- Closes the outer side of a rubber track: keeps stones off wheels and chain, and fingers out.
- Datum: the frame's flat seat, midway between two axles 254 mm apart, on the axle line.
- Four M4 threaded holes in the seat on an 82 mm square.
- The belt runs round the opening. Its inner surface lies 51.5 mm from the axle line and round each axle, with teeth across its whole width that reach in to 49.2 mm; its edge is 2 mm outward of the seat and moves.
- Axle ends stand 4 mm out of the seat, bolt heads up to 7 mm.
- Two steel belt guides, 29 mm wide, rise from the frame at ±71, from 34 mm above the axle line up past the belt, and stand up to 8 mm out.
- No more than 45 mm outward of the seat.
- Sun, rain, knocks in a van.
- 3,000 a year; comes off for every belt change.

ASA keeps its colour and toughness in sunlight, and the shape suits a plain two-plate mould. The outline follows the belt's opening: 356 × 102 mm with round ends of 51 mm radius, in a 2.3 mm wall.

The rim must not touch the moving belt, so it starts 4.5 mm out from the seat, 2.5 mm clear of the belt's edge. Only the four screw bosses reach back to the frame. Their 8.5 mm wells sink the 7 mm heads and leave 3.5 mm of plastic under them, so a short screw does. The wells are no wider because the bosses stand beside the belt's edge. With 11 mm wells and the same wall round them, the bosses would reach 48.4 mm from the axle line, only 0.8 mm from the belt's teeth, and a belt that sags or is pressed in by a stone would rub on them. Now they reach 47.1 mm, which leaves 2.1 mm.

The shell bulges to 14.5 mm, which clears axle ends and bolt heads and stiffens a long thin part against knocks. A lip along the top edge overlaps the belt by 2.5 mm. At each guide the rim is raised 2.5 mm into a 35 mm wide pocket and cut open, so the cover comes off without touching the guides.

The model, in FreeCAD:

```python
"""Side cover: x along the track, y up, z outward. z = 0 is the rim's edge, 4.5 mm outward of the frame's seat."""

import FreeCAD as App
import Part
from FreeCAD import Vector
from math import atan2, cos, radians, sin, sqrt, tan

ENDS = (-1, 1)
CLEAR = {3: 3.4, 4: 4.5, 5: 5.5, 6: 6.6, 8: 9}
TOOTH_PITCH, WHEEL_TEETH, BELT_TEETH = 12.7, 26, 66
WHEELBASE = (BELT_TEETH - WHEEL_TEETH) / 2 * TOOTH_PITCH
AXLE_X = WHEELBASE / 2
ARM_T = 5
FRAME_Y = 192
FRAME_WEB = 4
OUTER_ARM_Y = FRAME_Y + FRAME_WEB
FRAME_FACE_Y = OUTER_ARM_Y + ARM_T
TAB_X = 71
COVER_Y, COVER_R, COVER_WALL, COVER_RIM_H, COVER_H = 205.5, 51, 2.3, 4.5, 14.5
DOME_R, DOME_CENTRE, BADGE_R, BADGE_DEPTH = 42.5, 12, 16.5, 0.9
COVER_SCREWS, COVER_WELL_D, COVER_SEAT = 82, 8.5, 3.5  # wells just wide enough for the heads, to keep the bosses off the belt's teeth
POCKET_W, POCKET_H, POCKET_RISE, COVER_LIP_L, COVER_LIP_H = 35, 11, 2.5, 276, 3


def span(x0, x1, y0, y1, radius, z=0):
    """A rounded rectangle between its four edges."""
    k = radius * (1 - sqrt(0.5))
    corners = [
        ((x1 - radius, y0), (x1 - k, y0 + k), (x1, y0 + radius)),
        ((x1, y1 - radius), (x1 - k, y1 - k), (x1 - radius, y1)),
        ((x0 + radius, y1), (x0 + k, y1 - k), (x0, y1 - radius)),
        ((x0, y0 + radius), (x0 + k, y0 + k), (x0 + radius, y0)),
    ]
    edges = []
    last = Vector(x0 + radius, y0, z)
    for corner in corners:
        start, middle, end = [Vector(x, y, z) for x, y in corner]
        edges.append(Part.LineSegment(last, start).toShape())
        edges.append(Part.Arc(start, middle, end).toShape())
        last = end
    return Part.Wire(edges)


def tapered_block(x0, x1, y0, y1, radius, height, taper=3):
    """A rounded block on z = 0 that narrows upward."""
    d = height * tan(radians(taper))
    return Part.makeLoft([span(x0, x1, y0, y1, radius),
                          span(x0 + d, x1 - d, y0 + d, y1 - d, radius - d, height)], True, True)


COVER_HOLES = [(end * COVER_SCREWS / 2, way * COVER_SCREWS / 2) for end in ENDS for way in (-1, 1)]
COVER_BOSS_H = COVER_Y - FRAME_FACE_Y


def cover_profile(inset):
    """Half the cover's cross-section, at the axle."""
    rim, height, crest = COVER_R - inset, COVER_RIM_H - inset, BADGE_R + 1 - DOME_CENTRE
    dome_r, dome_z = DOME_R - inset, COVER_H - sqrt(DOME_R ** 2 - crest ** 2)
    floor, foot = COVER_H - BADGE_DEPTH - inset, BADGE_R - 1 + inset / 2

    def point(y, z):
        return Vector(AXLE_X, y, z)

    # the rim's rounded shoulder
    lean = radians(5)
    radius = max(2.8 - inset, 0.5)
    middle = radians(47.5)
    corner = rim - height * tan(lean)
    trim = radius / tan(middle)
    shoulder_0 = point(corner + trim * sin(lean), height - trim * cos(lean))
    shoulder_m = point(corner - trim + radius * cos(middle), height - radius + radius * sin(middle))
    shoulder_1 = point(corner - trim, height)

    # the dome, from the rim to the badge's 45 degree edge
    u, v = foot - DOME_CENTRE, floor - dome_z
    rise = (sqrt(2 * dome_r ** 2 - (u - v) ** 2) - u - v) / 2
    dome_0 = point(DOME_CENTRE + sqrt(dome_r ** 2 - (height - dome_z) ** 2), height)
    dome_1 = point(foot + rise, floor + rise)
    angle = (atan2(dome_0.z - dome_z, dome_0.y - DOME_CENTRE) + atan2(dome_1.z - dome_z, dome_1.y - DOME_CENTRE)) / 2
    dome_m = point(DOME_CENTRE + dome_r * cos(angle), dome_z + dome_r * sin(angle))

    return Part.Face(Part.Wire([
        Part.LineSegment(point(0, 0), point(rim, 0)).toShape(),
        Part.LineSegment(point(rim, 0), shoulder_0).toShape(),
        Part.Arc(shoulder_0, shoulder_m, shoulder_1).toShape(),
        Part.LineSegment(shoulder_1, dome_0).toShape(),
        Part.Arc(dome_0, dome_m, dome_1).toShape(),
        Part.LineSegment(dome_1, point(foot, floor)).toShape(),
        Part.LineSegment(point(foot, floor), point(0, floor)).toShape(),
        Part.LineSegment(point(0, floor), point(0, 0)).toShape(),
    ]))


def cover_form(inset):
    """The cover's skin at inset 0, and the room behind it at one wall's inset."""
    rim, height = COVER_R - inset, COVER_RIM_H - inset
    section = cover_profile(inset)
    form = section.extrude(Vector(-AXLE_X, 0, 0))
    form = form.fuse(section.revolve(Vector(AXLE_X, 0, 0), Vector(0, 0, -1), 90)).removeSplitter()
    form = form.fuse(form.mirror(Vector(0, 0, 0), Vector(0, 1, 0))).removeSplitter()
    pocket = tapered_block(TAB_X - POCKET_W / 2 + inset, TAB_X + POCKET_W / 2 - inset,
                           COVER_R - POCKET_H - 2, rim + 0.3, 0.5, height + POCKET_RISE)
    form = form.fuse(pocket).removeSplitter()
    return form.fuse(form.mirror(Vector(0, 0, 0), Vector(1, 0, 0))).removeSplitter()


def tab_gaps():
    """Where the guide tabs rise through the rim."""
    length, width = POCKET_W - 2 * COVER_WALL - 0.8, 2 * COVER_LIP_H + 2
    return [Part.makeBox(length, width, COVER_WALL + 0.5, Vector(end * TAB_X - length / 2, COVER_R - width / 2, 0))
            for end in ENDS]


def make_side_cover():
    cover = cover_form(0)
    lip = tapered_block(-COVER_LIP_L / 2, COVER_LIP_L / 2, COVER_R - 1.5, COVER_R + COVER_LIP_H, 2, COVER_WALL)
    cover = cover.fuse(lip).removeSplitter()
    cover = cover.cut(cover_form(COVER_WALL))
    for gap in tab_gaps():
        cover = cover.cut(gap)

    room = cover_form(COVER_WALL / 2).fuse(
        Part.makeBox(WHEELBASE, 2 * COVER_R, COVER_BOSS_H, Vector(-WHEELBASE / 2, -COVER_R, -COVER_BOSS_H)))
    for x, y in COVER_HOLES:
        boss = Part.makeCone(COVER_WELL_D / 2 + 1.8, COVER_WELL_D / 2 + 2.4, COVER_H, Vector(x, y, -COVER_BOSS_H))
        cover = cover.fuse(boss.common(room))
    cover = cover.removeSplitter()

    for x, y in COVER_HOLES:
        well = Part.makeCone(COVER_WELL_D / 2, COVER_WELL_D / 2 + 0.6, COVER_H, Vector(x, y, COVER_SEAT - COVER_BOSS_H))
        hole = Part.makeCylinder(CLEAR[4] / 2, COVER_SEAT, Vector(x, y, -COVER_BOSS_H))
        cover = cover.cut(well).cut(hole)
    return cover.removeSplitter()


result = make_side_cover()
Part.show(result)
```
